The lifting shaft of a robot's rear hitch swings in two bearings, one in each side wall. Please design that bearing. All positions are from the wall's inside face.

The wall is 6 thick, with a 62.3 bore and four M6 threads on an 82 circle. The shaft's journal is stainless steel, 49.84 in diameter, and reaches from 23.5 inside to 16.5 outside. There the lift arm begins; it swings with the shaft and needs a face to run against, with a little under 1 mm of play. Outside, the arm leaves no room for screws.

A 300 kg tool puts about 3 kN on each bearing; allow 6 for a tool that hangs on one side. The shaft turns 67 degrees in 8 seconds, a few times an hour, in dust and mud. It is greased at assembly. 80 a year.

Slow swings under load, in dirt, suit a plain bearing better than balls. Phosphor bronze runs well on stainless steel with grease, and comes as cast hollow bar, so the middle needn't be drilled out. Pilot and bore are turned in one chucking and therefore run true to each other.

The bore is 50, which leaves 0.16 of play, and 29.7 long. At 6 kN the pressure is 6,000 / (50 x 29.7) = 4 MPa, which is low for bronze.

The flange lies inside the wall, where the screws can be reached. It is 98 across and 14 thick, with four 6.6 holes. The 62 mm pilot passes through the wall and goes on to 15.7. Its end is the thrust face for the lift arm, 0.8 away. So one piece carries the shaft and keeps it from wandering sideways.

CAD program (build123d, mm):

```python
"""Rock bearing. z = 0 lies on the inside of the side plate; its nose is the lift arm's thrust face."""

import math
from build123d import *

Z = Vector(0, 0, 1)
CUT = Mode.SUBTRACT


def polar(origin, length, angle):
    """The point that lies at a length and an angle from another."""
    return origin[0] + length * math.cos(math.radians(angle)), origin[1] + length * math.sin(math.radians(angle))


CLEAR = {3: 3.4, 4: 4.5, 5: 5.5, 6: 6.6, 8: 9, 10: 11, 12: 13, 20: 21}
TUB_HALF = 200
WALL = 6
TUB_IN = TUB_HALF - WALL
LOWER_SPAN = 400
LOWER_BALL_W = 35
LINK_T = 15
LINK_MID = (LOWER_SPAN + LOWER_BALL_W + 1) / 2
LINK_X = LINK_MID - LINK_T / 2
JOURNAL_D = 50
ROCK_PILOT = 62
ROCK_PCD = 82
ROCK_FLANGE_T = 14


def frame(at, up=Z, x=None):
    return Location(Plane(origin=at, x_dir=x, z_dir=up))


def ring(pcd, count, z=0, start=0):
    return [(*polar((0, 0), pcd / 2, start + 360 * k / count), z) for k in range(count)]


def outline(points):
    """A polygon; a third value rounds that corner."""
    with BuildSketch() as sketch:
        Polygon(*[p[:2] for p in points], align=None)
        for p in points:
            if len(p) > 2:
                fillet(sketch.vertices().sort_by_distance((*p[:2], 0))[0], p[2])
    return sketch.sketch


def half(points):
    """The (radius, height) half section of a round piece."""
    return Plane.XZ * outline(points)


def bosses(d, points, way, length, mode=Mode.ADD):
    """Cylinders in the open part, from each point along a way."""
    with Locations(*[frame(p, way) for p in points]):
        Cylinder(d / 2, length, align=(Align.CENTER, Align.CENTER, Align.MIN), mode=mode)


def holes(d, points, way, depth):
    bosses(d, points, way, depth, CUT)


nose, pilot, bore = LINK_X - TUB_IN - 0.8, ROCK_PILOT / 2, JOURNAL_D / 2
with BuildPart() as bearing:
    revolve(half([(bore, -ROCK_FLANGE_T), (49, -ROCK_FLANGE_T), (49, 0), (pilot, 0), (pilot, nose - 1), (pilot - 1, nose), (bore + 0.5, nose), (bore, nose - 0.5)]))
    holes(CLEAR[6], ring(ROCK_PCD, 4, start=45), -Z, ROCK_FLANGE_T)

result = bearing.part
```
